- In a robot's turning head, a flat cable braid (30 × 14 mm) comes up through a bush in the floor. This part holds the saddle that grips the braid above the bush, so that movement below doesn't reach the cables above.
- Datum: the bush's centre, on the floor's top face.
- The bush's rim is 43 mm across and 3 mm high.
- The braid's centre line rises 4 mm to one side of the datum, its wide face toward the part.
- The saddle's base is 32 × 12 mm with one M4 hole in its middle. It holds the braid's centre 19 mm off its seat and should sit about 36 mm above the floor.
- Two M5 threads in the floor, 15 mm apart, lie 42 mm from the datum on that same side.
- A cover's wall stands 57 mm from the datum.
- Take 50 N of cable pull in any direction.
- One per robot, 400 a year.

The saddle needs an upright seat at 4 + 19 = 23 mm from the bush's centre. That just clears the bush's rim, which ends at 21.5 mm. An angle with one bend does this, laser-cut from 3 mm 5052-H32 sheet, which bends without cracking at the 4.5 mm inside radius.

The foot points away from the braid. It is 28 mm long, so it ends at 51 mm, 6 mm short of the cover's wall, and its two 5.5 mm holes are 19 mm from the corner. The leg is 48 mm high with a 4.5 mm hole at 36 mm, so a through screw and a nut hold the saddle.

The width is 30 mm, like the braid. The braid's centre is √(36² + 19²) = 41 mm from the corner, so a 50 N pull gives up to 2.0 N m at the bend. Over 30 × 3²/6 = 45 mm³ that is 45 MPa. The foot bears more at its screws: the braid's centre is √(38² + 36²) = 52 mm from their row, so the pull gives up to 2.6 N m there, and the two holes leave (30 − 11) × 3²/6 = 28.5 mm³. That is 92 MPa, still well below the sheet's yield of about 160 MPa. The free corners are rounded by 4 mm because cables pass close by.

The model, in build123d:

```python
"""Harness bracket. The origin is the middle of its outer corner, at the floor's top; the bush's centre lies 23 mm from it toward +x, and the foot runs toward -x."""

import math
from collections import namedtuple
from build123d import *

Bracket = namedtuple("Bracket", "t width foot leg angle foot_holes leg_holes")
BEND_RADIUS, BRACKET_CORNER = 1.5, 4  # the first in thicknesses
HARNESS_BRACKET = Bracket(3, 30, 28, 48, 90, [(19, y, 5.5) for y in (-7.5, 7.5)], [(36, 0, 4.5)])
ON_FLOOR = (Align.CENTER, Align.CENTER, Align.MIN)


def polar(r, angle):
    return r * math.cos(math.radians(angle)), r * math.sin(math.radians(angle))


def outline(plane, points, radius=0):
    """A polygon on a plane; a third number rounds that corner, else radius does."""
    with BuildSketch(plane) as sketch:
        Polygon(*[p[:2] for p in points], align=None)
        for p in points:
            if r := (p[2] if len(p) > 2 else radius):
                fillet(sketch.vertices().sort_by_distance(p[:2])[0], r)
    return sketch.sketch


def pad(plane, points, height, radius=0, taper=0, mode=Mode.ADD):
    """Extrudes a polygon along the plane's normal."""
    face = outline(plane, points, radius).face()
    if face.normal_at().dot(plane.z_dir) < 0:
        face = -face
    extrude(face, height, taper=taper, mode=mode)


def boss(plane, spots, d, height, taper=0, mode=Mode.ADD):
    """Round bosses or holes that stand on a plane."""
    with Locations(plane), Locations(*spots):
        if taper:
            Cone(d / 2, d / 2 - height * math.tan(math.radians(taper)), height, align=ON_FLOOR, mode=mode)
        else:
            Cylinder(d / 2, height, align=ON_FLOOR, mode=mode)


def rect(x0, x1, y0, y1):
    return [(x0, y0), (x1, y0), (x1, y1), (x0, y1)]


def leg_plane(b):
    """The outer face of a bracket's leg: x runs up the leg from the corner, z into the metal."""
    c, s = polar(1, b.angle)
    return Plane((0, 0, 0), x_dir=(c, 0, s), z_dir=(-s, 0, c))


def bend_setback(b):
    return (BEND_RADIUS + 1) * b.t * math.tan(math.radians(b.angle / 2))


b = HARNESS_BRACKET
nuts = ()

leg, half, setback = leg_plane(b), b.width / 2, bend_setback(b)
with BuildPart() as part:
    pad(Plane.XY, [(-setback, -half), (-setback, half), (-b.foot, half, BRACKET_CORNER), (-b.foot, -half, BRACKET_CORNER)], b.t)
    revolve(outline(Plane.YZ.offset(-setback), rect(-half, half, 0, b.t)), Axis((-setback, 0, (BEND_RADIUS + 1) * b.t), (0, -1, 0)), b.angle)
    pad(leg, [(setback, -half), (setback, half), (b.leg, half, BRACKET_CORNER), (b.leg, -half, BRACKET_CORNER)], b.t)
    for s, y, d in [*b.foot_holes, *nuts]:
        boss(Plane.XY, [(-s, y)], d, b.t, mode=Mode.SUBTRACT)
    for s, y, d in b.leg_holes:
        boss(leg, [(s, y)], d, b.t, mode=Mode.SUBTRACT)

result = part.part
```
